This small bracket sits on a 15.875 mm square arm that slopes at 45°, and holds a swivel block whose upright screw sets how low the arm rests. The swivel's spigot, 8.04 mm in diameter and 18 mm long, lies across the arm, 61 mm from the arm's pivot and 7.5 mm above its top face, and the block's shoulder stands 14.06 mm to one side of the arm's middle plane. The screw pushes up with as much as 150 N, 22 mm from that plane, when a hand leans on the arm; the angle is set once at assembly and must then hold, in 30 machines a year.

The swivel must be turned until its screw stands upright and then never move, so its spigot is pressed into a reamed 8 mm bore. The bore runs right through the 22 mm width, longer than the spigot, and lets the air out.

The block is milled from S235, 22 x 58 x 15 mm. One side is flush with the arm's; the other stands 6.1 mm proud of it, to meet the swivel's shoulder. With 15 mm of height, the bore lies in the middle, with 3.5 mm of wall above and below.

The push tries to lift and twist the rider off the arm: 150 N x 22 mm = 3.3 N m. Two M5 screws from below hold it, 40 mm apart, one on each side of the bore. About the arm's far edge, 7.9 mm away, push and twist together pull at most 280 N on each. Their threads run through the full 15 mm.

CAD program (CadQuery, mm):

```python
"""Edge rider, drawn with the arm level. The origin is the arm's pivot, in the middle of the bar; the arm runs toward -y, and its top face is at z = EDGE_BAR / 2."""

import cadquery as cq

EDGE_BAR = 15.875
RIDER_Y, RIDER_T, RIDER_W = (-92, -34), 15, 22
SWIVEL_ON_ARM = (-61, (EDGE_BAR + RIDER_T) / 2)
RIDER_SCREWS = [(0, -82), (0, -42)]

xs = (EDGE_BAR / 2 - RIDER_W, EDGE_BAR / 2)

rider = cq.Workplane("XY", origin=(xs[0], RIDER_Y[0], EDGE_BAR / 2)).box(
    RIDER_W, RIDER_Y[1] - RIDER_Y[0], RIDER_T, centered=False
)

swivel_bore = (
    cq.Workplane("YZ", origin=(xs[0], 0, 0))
    .pushPoints([SWIVEL_ON_ARM])
    .circle(8 / 2)
    .extrude(RIDER_W)
)

# Tapped holes M5, right through the rider's height
tapped_holes = (
    cq.Workplane("XY", origin=(0, 0, EDGE_BAR / 2))
    .pushPoints(RIDER_SCREWS)
    .circle(5 / 2)
    .extrude(RIDER_T)
)

result = rider.cut(swivel_bore).cut(tapped_holes)
```
